When the chip drum of a cyclone dust collector is rolled away, an arm could reach up through the central air tube to the fan. We need a fixed guard inside that tube, 2,000 a year, which meets ISO 13857 and still lets the air and stray shavings pass. The tube's bore is 250 mm, and the fan's lowest edge turns 399 mm above the tube's lower end.

For people of 14 and over, ISO 13857 lets a square opening of up to 40 mm stand 200 mm from the danger. Near the tube's lower end there is almost twice that distance, so I use the largest square allowed, which is also the least likely to catch shavings.

The guard is one disc of 2 mm DC01, laser-cut. Its 40 mm squares are parted by 2.5 mm webs and end in a 4 mm rim. About 83% of the tube's area stays open: some 40,800 of 49,100 mm². The squares' corners have a 2 mm radius.

At 249.8 mm across, the disc slips into the bore with 0.1 mm all round, close enough to weld its rim to the tube. Once welded, it can't be taken off without cutting it out, which suits a fixed guard.

The model, in FreeCAD:

```python
"""Impeller guard. A grille in the vortex tube's mouth: it keeps a hand out when the drum is away, and lets shavings through.
Its underside lies on z = 0, which is 10 mm above the tube's lower end."""

import FreeCAD as App
import Part
from FreeCAD import Vector

THIN = 1
VORTEX_D = 252
GUARD_MESH = 40
GUARD_WEB = 2.5
GUARD_CELLS = 6
GUARD_RIM = 4
GUARD_T = 2

r = VORTEX_D / 2 - THIN - 0.1
guard = Part.makeCylinder(r, GUARD_T)

cell = Part.makeBox(GUARD_MESH, GUARD_MESH, GUARD_T, Vector(-GUARD_MESH / 2, -GUARD_MESH / 2, 0))
upright = [e for e in cell.Edges if e.BoundBox.ZLength > GUARD_T / 2]
cell = cell.makeFillet(GUARD_T, upright)

pitch = GUARD_MESH + GUARD_WEB
steps = [(i - (GUARD_CELLS - 1) / 2) * pitch for i in range(GUARD_CELLS)]
cells = Part.makeCompound([cell.translated(Vector(x, y, 0)) for x in steps for y in steps])
openings = cells.common(Part.makeCylinder(r - GUARD_RIM, GUARD_T))

result = guard.cut(openings)
Part.show(result)
```
